On Earth a space robot arm cannot carry itself, and during assembly and tests its elbow hangs from a hoist. The elbow needs a fixed point for the sling that can stay on in orbit.

- It stands on the flat end of a 30 mm boss of aluminium 6061-T6, which has one M8 thread, 18 mm deep.
- A thermal blanket lies 47 mm above that face, with a 34 mm hole for the part. The sling must stay clear of the cloth.
- The sling ends in a steel ring with a 25 mm bore, 15 mm thick, which is slipped over the part and pulls across it with 2 kN.
- Spacewalkers' gloves may touch whatever stands out of the blanket.
- One a year.

One round post with one screw is all that a single thread allows. I turn it from stainless 303, which needs no coating and wears little under a steel ring.

The foot is 30 mm across and goes through the blanket's hole with 2 mm to spare. At 62 mm it steps down to a head of 24 mm, 22 mm long. The ring fits the head and stops at the step, 15 mm clear of the cloth. From a plain head it could slide off the outer end when the sling swings or pulls askew, and the elbow would drop. So the head has a groove for a 24 mm retaining ring, 22.9 mm across and 1.3 mm wide, with its lower edge 78 mm up. The retaining ring is put on behind the sling's ring for every lift, and comes off before flight. The groove is then filled flush with epoxy, so that no glove meets its sharp edges.

The pull acts about 70 mm up and tips the post with 139 N m. An M8 tightened to about 11.5 kN keeps the foot from tipping over up to 11.5 × 14.4 mm = 166 N m, but one side of the foot lifts a little well before that, from 11.5 × 3.95 mm = 45 N m. At the full pull the foot stands on its edge with some 330 MPa, and the aluminium yields at about 275 MPa; friction of 0.15 holds only 1.7 kN of the 2 kN. So a stainless A2-70 screw, for which 11.5 kN is the usual tension, will not do, and I take an M8 of class 10.9, tightened to 20 kN. That keeps the foot from tipping over up to 288 N m, twice the load, with about 100 MPa under its edge, and friction then holds 3 kN. One side still lifts a little from 79 N m, so the screw must be tightened fully, and the post tested under load. In the post itself the load makes some 53 MPa.

The screw is 90 mm long and sits in a counterbore 9 mm deep, so its head is out of the way and 15 mm of thread engage. It is not stainless, so its head is coated with epoxy against rust once it is tight. The edges of step and head are broken by 1.5 mm for gloves. A glove can touch the rim of the counterbore too, which would be sharp if left plain, so it has a chamfer of 1.5 mm as well.

The part in OpenSCAD (millimetres):

```openscad
// Hoist post.

$fn = 96;
eps = 0.01;

M8_CLEARANCE = 9;
M8_COUNTERBORE = 15;
LEAD_IN = 0.6;
HOIST_POST = [[30, 62], [24, 84]];
HOIST_SUNK = 9;  // for an M8x90 of class 10.9, tightened to 20 kN; A2-70 is too weak
HOIST_GROOVE = [22.9, 78, 1.3];  // for a 24 mm retaining ring behind the sling's ring: diameter, lower edge, width
GLOVE_R = 1.5;

// Stands through the blanket; on the ground the elbow is slung by it.
module hoist_post() {
    foot = HOIST_POST[0][0] / 2;
    shoulder = HOIST_POST[0][1];
    head = HOIST_POST[1][0] / 2;
    top = HOIST_POST[1][1];
    groove = HOIST_GROOVE[0] / 2;
    low = HOIST_GROOVE[1];
    width = HOIST_GROOVE[2];
    bore = M8_CLEARANCE / 2;
    rim = M8_COUNTERBORE / 2;

    difference() {
        rotate_extrude()
            polygon([
                [bore, 0],
                [foot - LEAD_IN, 0], [foot, LEAD_IN],
                [foot, shoulder - GLOVE_R], [foot - GLOVE_R, shoulder],
                [head, shoulder],
                [head, low], [groove, low],
                [groove, low + width], [head, low + width],
                [head, top - GLOVE_R], [head - GLOVE_R, top],
                [bore, top]
            ]);

        translate([0, 0, top - HOIST_SUNK])
            cylinder(r = rim, h = HOIST_SUNK + eps);

        // breaks the counterbore's rim for gloves
        translate([0, 0, top - GLOVE_R - LEAD_IN])
            cylinder(r1 = rim - LEAD_IN, r2 = rim + GLOVE_R + eps, h = GLOVE_R + LEAD_IN + eps);
    }
}

hoist_post();
```
